- Fits the barrel of a recoilless disruptor into the clamp on a robot's arm.
- Barrel: 31 mm outside diameter, smooth and round.
- Clamp: a ring with a 54 mm bore, 48 mm long, open along one side. A hand knob draws the opening together.
- The barrel must slide in freely with the knob slack, and must neither slip nor turn when the knob is tight, while the arm moves or the disruptor fires.
- The piece should stay in one part when the barrel is taken out.
- Nothing limits its length beyond the ring's ends.
- Outdoors, handled with gloves.
- 60 a year.

A plain tube 11.4 mm thick would hardly yield to a hand knob, so the sleeve has to give way by its shape. I turn it from 6061-T6 to 53.96 mm outside and 31.1 mm inside, which lets it slide into the ring.

Then it is sawn lengthways with a 1.6 mm cut: right through one wall, and through the opposite wall except for the last 1.2 mm next to the bore. That thin web is a hinge. The two halves close on the barrel like a pair of jaws, so the knob's force goes into grip and not into bending a thick ring, and the sleeve still stays in one piece.

It is 68 mm long, 10 mm more than the ring at each end, which gives the barrel a longer seat. Chamfers of 1.5 mm on the outer ends help it into the ring. A bore of the barrel's nominal size would leave no play, and the barrel would not slide in freely, so the bore is 0.1 mm larger. The knob takes up that 0.1 mm, and the 1.6 mm cut has ample room for it. Free sliding in this bore, and the grip under firing, are to be tested.

CAD program (build123d, mm):

```python
"""Disruptor sleeve. Sawn through one wall and nearly through the other, so that the clamp shuts it on the barrel of a recoilless disruptor."""

from math import acos, atan2, cos, degrees, dist, radians, sin
from build123d import *

CUT = Mode.SUBTRACT
LEAD_IN = 0.5
SLEEVE_D = 54
SLEEVE_BORE, SLEEVE_HALF, SLEEVE_SLIT, SLEEVE_HINGE = 31.1, 34, 1.6, 1.2  # the barrel of 31 slides in with 0.1 of play, which the knob takes up


def polar(r, angle, centre=(0, 0)):
    return centre[0] + r * cos(radians(angle)), centre[1] + r * sin(radians(angle))


def tangents(circles):
    """The outward normal of the straight that leads from each circle (x, y, r) to the next."""
    return [degrees(atan2(b[1] - a[1], b[0] - a[0]) - acos((a[2] - b[2]) / dist(a[:2], b[:2]))) for a, b in zip(circles, circles[1:] + circles[:1])]


def wrap(*circles):
    """A face of straights and arcs round circles (x, y, r), anticlockwise; a negative radius is hollow, 0 a corner."""
    normals, edges = tangents(circles), []
    for k, (x, y, r) in enumerate(circles):
        come, go, (u, v, s) = normals[k - 1], normals[k], circles[(k + 1) % len(circles)]
        turn = (go - come) % 360 if r > 0 else -((come - go) % 360)
        if r:
            edges.append(Edge.make_three_point_arc(*(polar(r, come + turn * f, (x, y)) for f in (0, 0.5, 1))))
        edges.append(Edge.make_line(polar(r, go, (x, y)), polar(s, go, (u, v))))
    return Face(Wire(edges))


def outline(*corners):
    """A face through corners (x, y) or (x, y, fillet radius), anticlockwise."""
    circles = []
    for k, corner in enumerate(corners):
        here, r = Vector(corner[:2]), corner[2] if len(corner) > 2 else 0
        back, on = ((Vector(c[:2]) - here).normalized() for c in (corners[k - 1], corners[(k + 1) % len(corners)]))
        centre = here + (back + on).normalized() * (r / sin(radians(back.get_angle(on)) / 2)) if r else here
        circles.append((centre.X, centre.Y, r if on.cross(back).Z > 0 else -r))
    return wrap(*circles)


def rect(x0, x1, y0, y1, r=0):
    return outline((x0, y0, r), (x1, y0, r), (x1, y1, r), (x0, y1, r))


def pad(sketch, start, end, plane=Plane.XY, mode=Mode.ADD):
    """Extrudes a sketch between two offsets of a plane."""
    extrude(plane.offset(min(start, end)) * sketch, amount=abs(end - start), dir=plane.z_dir, mode=mode)


def pocket(sketch, start, end, plane=Plane.XY):
    pad(sketch, start, end, plane, CUT)


def revolved(profile):
    """The solid that a profile of (diameter, z) sweeps round Z."""
    points = [(d / 2, 0, z) for k, (d, z) in enumerate(profile) if (d, z) != profile[k - 1]]
    return Solid.revolve(Face(Wire.make_polygon(points)), 360, Axis.Z)


def turned(start, *steps, ends=LEAD_IN):
    """Revolves a stepped shaft from z = start through steps (diameter, up to z), with both ends chamfered."""
    profile, z = [], start
    for d, to in steps:
        profile, z = profile + [(d, z), (d, to)], to
    first, last = steps[0][0], steps[-1][0]
    add(revolved([(0, start), (first - 2 * ends, start), (first, start + ends), *profile[1:-1], (last, z - ends), (last - 2 * ends, z), (0, z)]))


def disruptor_sleeve_blank():
    with BuildPart() as blank:
        turned(-SLEEVE_HALF, (SLEEVE_D - 0.04, SLEEVE_HALF), ends=1.5)
        Hole(SLEEVE_BORE / 2)
    return blank.part


with BuildPart() as sleeve:
    add(disruptor_sleeve_blank())
    for x0, x1 in ((-SLEEVE_D, 0), (SLEEVE_BORE / 2 + SLEEVE_HINGE, SLEEVE_D)):
        pocket(rect(x0, x1, -SLEEVE_SLIT / 2, SLEEVE_SLIT / 2), -SLEEVE_HALF, SLEEVE_HALF)

result = sleeve.part
```
